- Hand lever for tightening a milling vise, hinged so that it can fold.
- Datum: hinge pin axis, which crosses the screw's axis at right angles.
- Pin: 10 mm, fixed in the fork.
- Fork: 16 mm slot, 40 mm over the cheeks. Its ends are left as cast, 11 mm radius about the pin. Its upper and lower edges slope 9 degrees to the screw's axis.
- The lever must stop square to the screw, and fold rearward by at least 150 degrees.
- 80 Nm about the screw from at most 450 N of hand force, passed on through the cheeks, not the pin.
- Gripped bare-handed many times a shift, with coolant about.
- One on each vise: 3,000 a year.

80 Nm / 450 N asks for an arm of at least 178 mm. I put the centre of the ball end at 183 mm, where the pull is 437 N.

- The stem tapers from 17 to 13 mm. At its root, 20 mm from the pin, the stress is 437 N x 163 mm / 482 mm³ = 148 N/mm², which ductile iron carries. The 28 mm ball fills the hand.
- The tongue is 15.7 mm thick, so it turns freely in the slot. Its sides meet the cheeks at 0.8 degrees of tilt (0.3 mm over 22 mm) and pass the 80 Nm on to them. The hole is 10.5 mm, which leaves the pin loose up to 1.8 degrees (0.5 mm over 15.7 mm); a 10.1 mm hole would bind at 0.4 degrees, and the pin would take the load first.
- Shoulders beside the tongue slope 9 degrees like the fork's edges. They stop the lever square at one end and after 162 degrees at the other.
- Between the stops the shoulders are relieved to 12.2 mm radius, which clears the rough 11 mm fork ends.
- Ball, taper and block come from one sand casting parted lengthwise; only the hinge is milled. Zinc keeps off rust.

The model, in OpenSCAD:

```openscad
// Handle lever.

$fn = 96;

DRAFT = 1;
CAST_R = 3;
CORE_R = 2;
PLAY = 0.1;
CHEEK_X = -24;
FORK_H = 30;
EYE_R = 11;
PIN_D = 10;
FORK_GAP = 16;
FORK_PLAY = 0.3;
EYE_ROOM = 1.2;
PIN_PLAY = 0.5;  // loose enough that the tongue bears on the cheeks before the hole binds on the pin
LEVER_L = 183;
KNOB_D = 28;
ROOT_D = 17;
TIP_D = 13;
BLOCK_W = 22;
BLOCK_TOP = 18;
CHEEK = atan2(FORK_H / 2, -CHEEK_X) - asin(EYE_R / norm([FORK_H / 2, CHEEK_X]));  // slope of the fork's edges

// A disc along y, widest at y = 0, with sides that lean in and rounded rims.
module drafted_disc(r) {
    rim_r = CAST_R / 2;
    rim_y = BLOCK_W / 2 - rim_r;
    rim_x = r - rim_y * tan(DRAFT) - rim_r / cos(DRAFT);
    steps = 16;
    rim = [for (i = [0:steps])
        let (a = DRAFT + (90 - DRAFT) * i / steps)
        [rim_x + rim_r * cos(a), rim_y + rim_r * sin(a)]];
    for (side = [1, -1])
        rotate([side * 90, 0, 0])
            rotate_extrude()
                polygon(concat([[0, 0], [r, 0]], rim, [[0, BLOCK_W / 2]]));
}

module block() {
    hull() {
        drafted_disc(BLOCK_W / 2);
        for (side = [1, -1])
            translate([side * (BLOCK_W / 2 - CORE_R), 0, BLOCK_TOP - CORE_R])
                drafted_disc(CORE_R);
    }
}

module stem() {
    foot = BLOCK_TOP - 1;
    root = BLOCK_TOP + 2;
    tip = LEVER_L - KNOB_D / 2 + 2;
    rotate_extrude()
        intersection() {
            offset(r = -CAST_R) offset(delta = CAST_R) {
                polygon([
                    [-ROOT_D / 2 - 1, foot], [ROOT_D / 2 + 1, foot],
                    [ROOT_D / 2, root], [TIP_D / 2, tip], [0, LEVER_L],
                    [-TIP_D / 2, tip], [-ROOT_D / 2, root]
                ]);
                translate([0, LEVER_L]) circle(d = KNOB_D);
            }
            square([KNOB_D, LEVER_L + KNOB_D]);
        }
}

// Parted on y = 0; the tongue is milled from the foot of the block.
module lever_casting() {
    block();
    stem();
}

difference() {
    lever_casting();

    // The shoulders slope like the cheeks of the fork, and stop the lever on them
    rotate([0, CHEEK, 0])
        for (side = [1, -1])
            translate([0, side * (FORK_GAP - FORK_PLAY + BLOCK_W) / 2, EYE_R + PLAY - BLOCK_W])
                cube([2 * BLOCK_W, BLOCK_W, 2 * BLOCK_W], center = true);

    // Between the stops they are relieved, to clear the fork's ends as cast
    for (side = [1, -1])
        translate([0, side * (FORK_GAP - FORK_PLAY) / 2, 0])
            rotate([-side * 90, 0, 0])
                cylinder(r = EYE_R + EYE_ROOM, h = BLOCK_W);

    rotate([90, 0, 0])
        cylinder(d = PIN_D + PIN_PLAY, h = 2 * BLOCK_W, center = true);
}
```
